A drone's camera box tilts between two arms. A motor drives the right end; at the left, a sealed 688 ball bearing (8 × 16 × 5 mm) carries it. Design what holds that bearing, 30 a year.

Datum is the inner face of the left arm, on the tilt axis, counting toward the camera. The arm is 3 mm thick with a rounded end 40 mm wide. It has a 22 mm bore and four 3.4 mm holes on a 30 mm circle. The camera's journal, 8 mm, comes in as far as 9 mm from the arm; at 17.5 mm it steps up to 10 mm. The bearing must lie between, with float for build errors.

Camera leads pass along the axis, out through the arm, and need a rubber grommet made for a 12 mm hole in a 3 mm wall. Its lip is 13.2 mm across on the camera's side and 15 mm on the outside. A landing puts 15 N across the bearing. The two ends must line up, or the tilt will bind.

Alignment is the real task, since 15 N is nothing for this bearing. The housing is turned from 6061-T6 bar. A spigot of 21.96 mm, 2.5 mm long, centres it in the arm's 22 mm bore.

The body is 40 mm across, like the arm's end, and 16 mm long. The bearing sits in the far end, 11 to 16 mm from the arm. That leaves 1.5 mm before the journal's step and 2 mm at its tip. The seat is 16.02 mm, so the ring slips in and is bonded without force.

Behind the seat the bore is 13.5 mm. The shoulder carries the outer ring only, and the leads have room. At the arm end a wall 3 mm thick with a 12 mm hole takes the grommet.

Four M3 threads, 6.5 mm deep, are drilled and tapped in a jig. An M3 × 8 screw through the 3 mm arm uses 5 mm of them. The part is tumbled and anodised.

The part in CadQuery (millimetres):

```python
"""Pivot housing. It stands on the inside of the yoke's left arm, at z = 0."""

import math
import cadquery as cq

GROMMET_HOLE = 12
M3_TAP = 2.5
DRIVE_PCD = 30
DRIVE_PILOT = 22
PILOT_L = 2.5
PILOT_PLAY = 0.04
YOKE_H = 40
PIVOT_D = 16
PIVOT_W = 5
SEAT_D = PIVOT_D + 0.02
HOUSING_L, HOUSING_BORE, HOUSING_TAP, GROMMET_GRIP = 16, 13.5, 6.5, 3


def pilot(diameter, tip, root):
    """The outline of a spigot, from the lead-in at its tip to its shoulder."""
    return [(diameter / 2 - 0.4, tip), (diameter / 2, tip + math.copysign(0.4, root - tip)), (diameter / 2, root)]


HOUSING_OUTSIDE = [(YOKE_H / 2 - 1, HOUSING_L), (YOKE_H / 2, HOUSING_L - 1), (YOKE_H / 2, 0)]
HOUSING_SPIGOT = pilot(DRIVE_PILOT - PILOT_PLAY, -PILOT_L, 0)
HOUSING_INSIDE = [(SEAT_D / 2 + 0.3, HOUSING_L), (SEAT_D / 2, HOUSING_L - 0.3), (SEAT_D / 2, HOUSING_L - PIVOT_W), (HOUSING_BORE / 2, HOUSING_L - PIVOT_W),
                  (HOUSING_BORE / 2, GROMMET_GRIP - PILOT_L), (GROMMET_HOLE / 2, GROMMET_GRIP - PILOT_L)]

housing = (
    cq.Workplane("XZ")
    .polyline(HOUSING_OUTSIDE + HOUSING_SPIGOT[::-1] + [(GROMMET_HOLE / 2, -PILOT_L)] + HOUSING_INSIDE[::-1])
    .close()
    .revolve(360, (0, 0, 0), (0, 1, 0))
)
for diameter, depth in [(3, HOUSING_TAP), (M3_TAP, HOUSING_TAP + 2)]:
    housing = housing.cut(
        cq.Workplane("XY").polarArray(DRIVE_PCD / 2, 45, 360, 4).circle(diameter / 2).extrude(depth)
    )

result = housing
```
